- Seat of a non-return valve in a 200 bar water pump. Six per pump, 36,000 a year.
- Datum: the floor of its pocket in a brass block. The pocket is 20.0 mm in diameter, with a 10 mm water passage through the floor.
- An O-ring, 16.5 × 2 mm, seals seat to pocket next to the floor.
- A flat steel plate, 13.2 mm in diameter, closes on the seat at 8.0 mm height.
- A plastic cage stands on the seat at 5.0 mm. Its bottom ring is 1.4 mm high, with two flats 13.4 mm apart that must snap on and hold, so that the whole valve lifts out together.
- Load: 200 bar from above, up to 25 times a second. Peak flow 17 L/min.
- Tap water.

Everything here shares one axis, so the seat is turned complete from stainless 303, which resists tap water and cuts well.

The 10 mm bore matches the passage. The plate closes on a land from 10 to 13.2 mm diameter: 20 MPa on the plate's 137 mm² gives 47 MPa there. The water also gets past the flange to the O-ring and presses up under the flange, so the net load is that on the 16.8 mm neck: 4.4 kN, which goes into the brass floor through the seat's underside at 31 MPa.

A 16.8 mm neck, 2.8 mm high, makes the O-ring's groove with the pocket. The radial space is 1.6 mm, so the 2 mm cord is squeezed by 20 %. Above it a 19.92 mm flange centres the seat and carries the cage.

The nose has a barb 14.3 mm across, with its underside at 6.5 mm. The cage's ring fits beneath it with 0.1 mm to spare, and the barb's sloping top spreads the flats as they pass.

CAD program (CadQuery, mm):

```python
"""Valve seat."""

import cadquery as cq

VALVE_D = 20
SEAT_FLANGE = 5
SEAT_H = 8
BARB_R = 7.15
BARB_AT = 6.5

SEAT_R, SEAT_BORE, SEAT_NECK, SEAT_NECK_L, SEAT_NOSE = VALVE_D / 2 - 0.04, 10, 16.8, 2.8, 13.2

result = (
    cq.Workplane("XZ")
    .polyline([
        (SEAT_BORE / 2, 0),
        (SEAT_NECK / 2, 0),
        (SEAT_NECK / 2, SEAT_NECK_L),
        (SEAT_R, SEAT_NECK_L),
        (SEAT_R, SEAT_FLANGE),
        (SEAT_NOSE / 2, SEAT_FLANGE),
        (SEAT_NOSE / 2, BARB_AT),
        (BARB_R, BARB_AT),
        (BARB_R, BARB_AT + 0.3),
        (SEAT_NOSE / 2, SEAT_H),
        (SEAT_BORE / 2, SEAT_H),
    ])
    .close()
    .revolve(360, (0, 0, 0), (0, 1, 0))
)
```
